A camera's head tilts between two arms, and this cover hides the steel frame that carries it. Heights are above the frame's floor. The floor has 3.4 mm holes at 32 mm to each side and 19 mm fore and aft of the pan axis, for 2.9 mm tapping screws from below.

The tilt axis is at 88.5 mm. The head is 79 mm wide there, and its end swings 71.8 mm below. It is lowered in from above, with a 53 mm pulley on its shaft. In one arm a tilt belt runs from 42.9 mm off the pan axis outward. Separate covers close the arms' outer sides, which must stay open for service. The foot turns in a round well of 71 mm radius, 70 mm at the rear, whose floor is at 6.2 mm and rim at 9 mm. Inside 64.5 mm radius the well's floor is open, and the frame stands in the opening. Hands touch the cover, but the head's load bypasses it. Volume: 20,000 a year, indoors.

With no load to carry, this is a skin: moulded ABS, 2 mm thick. Only the slot's side walls are thinner, at 1.5 mm, to leave more room for the tilt belt.

The slot is 82 mm wide at its top, 1.5 mm more than the head on each side, and leans in 1.5° so that the mould releases. Its floor lies 14.5 mm up, which leaves 88.5 - 71.8 - 14.5 = 2.2 mm under the swinging head.

Round notches of 27.3 mm radius open the arms' tops, so the 53 mm pulley can come down to the axis. The outer sides are left out altogether. Their edges are cut as mitres, against which the side covers close.

The foot ends 1 mm above the well's floor, with a radius of 69.2 mm, 0.8 mm inside the wall at the rear. Four 6 mm posts stand on the frame's floor and take the screws in 2.2 mm pilot holes.

The model, in FreeCAD:

```python
"""Yoke. The top of the frame's floor, from which the brief's heights run, is at z = 46."""

import math
import FreeCAD as App
import Part
from FreeCAD import Vector

WALL = 2
SHEET = 2


def tan(angle):
    return math.tan(math.radians(angle))


def mirrored(*points):
    return [(side * x, y) for x, y in points for side in (1, -1)]


TOP_Z = 55
PILOT_D = 2.2
AXIS_Z, SEAM_Z, SKIRT_Z = 134.5, 138, 53.2
CONE_R, CONE_LEAN = 69, 7  # radius at the rim of the well
BAND_LEAN, BAND_Z, BAND_SLOPE, BAND_BLEND, BAND_BOW = 14, 57, 39, 30, 62
SLOT_X, SLOT_Z, SLOT_R, SLOT_LEAN, SLOT_SWEEP = 41, 60.5, 10, 1.5, 750  # the floor is dished to clear the head
SLOT_WALL = 1.5  # leaves room for the tilt belt
DRUM_R = 29.8
NOTCH_R = 27.3
MITRE_LAND = 0.25
FRAME_Z = 44
YOKE_SCREWS = mirrored((32, -19), (32, 19))


def pin(d, tip, root, draft=0.5):
    """A drafted boss or core pin along z, d across at its tip."""
    wide = d / 2 + abs(root - tip) * tan(draft)
    return Part.makeCone(d / 2, wide, abs(root - tip), Vector(0, 0, tip), Vector(0, 0, root - tip))


def band_y(z):
    return DRUM_R + (SEAM_Z - z) * tan(BAND_LEAN)


def cone_r(z):
    return CONE_R - (z - TOP_Z) * tan(CONE_LEAN)


def yoke_cone(inset, top, foot=SKIRT_Z):
    return Part.makeCone(cone_r(foot) - inset, cone_r(top) - inset, top - foot, Vector(0, 0, foot))


def rounded(points, z, radius):
    """A polygon with its corners at height z rounded."""
    points = [Vector(*p) for p in points]
    corners = []
    for before, corner, after in zip(points[-1:] + points[:-1], points, points[1:] + points[:1]):
        if abs(corner.z - z) < 1e-4:
            a = (before - corner).normalize()
            b = (after - corner).normalize()
            half = a.getAngle(b) / 2
            setback = radius / math.tan(half)
            middle = corner + (a + b).normalize() * (radius / math.sin(half) - radius)
            corners.append([corner + a * setback, middle, corner + b * setback])
        else:
            corners.append([corner])

    edges = []
    for previous, current in zip(corners[-1:] + corners[:-1], corners):
        edges.append(Part.LineSegment(previous[-1], current[0]).toShape())
        if len(current) == 3:
            edges.append(Part.Arc(*current).toShape())
    return Part.Wire(edges)


def yoke_body(inset):
    """A cone with a slot for the head; round the slot a flat band runs down each arm and bows out along the foot."""
    low, high = 10, SEAM_Z + 10
    side = lambda z: band_y(z) - inset * math.hypot(1, tan(BAND_LEAN))
    sections = []
    for x in range(-72, 73, 24):
        foot = lambda z: CONE_R - x * x / 2 / BAND_BOW - (z - BAND_Z + inset * math.hypot(1, tan(BAND_SLOPE))) / tan(BAND_SLOPE)
        knee = (foot(0) - side(0)) / (1 / tan(BAND_SLOPE) - tan(BAND_LEAN))
        right = [(x, foot(low), low), (x, side(knee), knee), (x, side(high), high)]
        left = [(x, -y, z) for _, y, z in right[::-1]]
        sections.append(rounded(right + left, knee, BAND_BLEND + inset))

    floor = SLOT_Z - inset
    x0, x1 = (SLOT_X + inset * SLOT_WALL / WALL + (z - SEAM_Z) * tan(SLOT_LEAN) for z in (floor, high))
    slot = Part.Face(rounded([(-x0, 0, floor), (x0, 0, floor), (x1, 0, high), (-x1, 0, high)], floor, SLOT_R + inset))
    sweep_axis = Vector(0, 0, SLOT_Z + SLOT_SWEEP), Vector(1, 0, 0)

    return (
        Part.makeLoft(sections, True, False, False, 8)
        .common(yoke_cone(inset, SEAM_Z + inset))
        .cut(slot.revolve(*sweep_axis, 16).rotated(*sweep_axis, -8))
    )


def yoke_notch():
    """The arms' open tops, which let the pulley down to the tilt axis."""
    start = Vector(-CONE_R, -NOTCH_R, AXIS_Z)
    end = Vector(-CONE_R, NOTCH_R, AXIS_Z)
    arc = Part.Arc(start, Vector(-CONE_R, 0, AXIS_Z - NOTCH_R), end).toShape()
    top = Part.makePolygon([
        end,
        Vector(-CONE_R, NOTCH_R + 1, AXIS_Z + DRUM_R),
        Vector(-CONE_R, -NOTCH_R - 1, AXIS_Z + DRUM_R),
        start,
    ])
    return Part.Face(Part.Wire([arc] + top.Edges)).extrude(Vector(2 * CONE_R, 0, 0))


def arm_opening():
    """An arm's open side, whose mitres follow the band's edges."""
    sections = []
    for z in (SKIRT_Z - 1, 80, 110, SEAM_Z + 1):  # they run straight on through the foot
        ends = [(cone_r(z) - inset, band_y(z) - inset - MITRE_LAND) for inset in (WALL + 1, -1)]
        half = [*((math.sqrt(r * r - y * y), y) for r, y in ends), (CONE_R + 5, ends[1][1])]
        points = [(x, -y) for x, y in half] + half[::-1]
        sections.append(Part.makePolygon([Vector(x, y, z) for x, y in points], True))
    return Part.makeLoft(sections, True, False, False, 8)


bosses = [pin(6, FRAME_Z + SHEET, SLOT_Z - 0.3).translated(Vector(x, y, 0)) for x, y in YOKE_SCREWS]
pilots = [pin(PILOT_D, SLOT_Z - WALL, FRAME_Z + SHEET).translated(Vector(x, y, 0)) for x, y in YOKE_SCREWS]

yoke = (
    yoke_body(0)
    .cut(yoke_body(WALL))
    .cut(yoke_notch())
    .cut(arm_opening())
    .cut(arm_opening().rotated(Vector(0, 0, 0), Vector(0, 0, 1), 180))
    .fuse(bosses)
    .cut(pilots)
    .removeSplitter()
)

result = yoke
Part.show(result)
```
